The coolant pan of a wire saw drains by gravity. This part is the wall of a small well under the pan's floor, from which the drain pipe leaves.

- The pan's floor is 2 mm stainless sheet; its hole is cut to suit the well. A 2 mm plate closes the well below.
- The drain pipe starts in the middle of that plate, with a bore of 56.3 mm.
- 100 l/min of 5% emulsion with magnet swarf must run off. On the pan's floor it must stay less than 25 mm deep, the height of the rim round the table's ram.
- The pipe's horizontal run has its axis 180 mm below the floor's underside, and the bend above it takes 120 mm. That leaves 58 mm for the well without its plate.
- The ram's rim comes within 130 mm of the well's axis.
- 40 a year, leak-tight.

The drain needs a head of coolant above its mouth. 100 l/min through a 56.3 mm bore flows at 0.67 m/s; with an outlet coefficient of 0.6 that takes (0.67 / 0.6)² / (2 x 9.81) = 0.064 m. Straight from a flat floor, those 64 mm would stand in the pan and run over the 25 mm rim.

The well is 50 mm deep, and the floor's own 2 mm add to it. About 12 mm then stand in the pan. Friction in the drain line raises this to an estimated 21 mm, which is still to be tested. The depth also stays inside the 58 mm that the pipe's bend leaves.

It is a plain length of 139.7 x 2 mm tube in stainless 304, sawn square so that both ends butt against flat sheet for welding, then passivated. The bore of 135.7 mm leaves 40 mm all round the outlet for the coolant to run in.

The model, in CadQuery:

```python
"""Drain sump."""

import cadquery as cq

SHEET = 2
SUMP_D, SUMP_DEEP = 139.7, 50  # most of the head that the drain needs stands in it, below the pan's floor

result = (
    cq.Workplane("XY")
    .circle(SUMP_D / 2)
    .circle(SUMP_D / 2 - SHEET)
    .extrude(SUMP_DEEP)
)
```
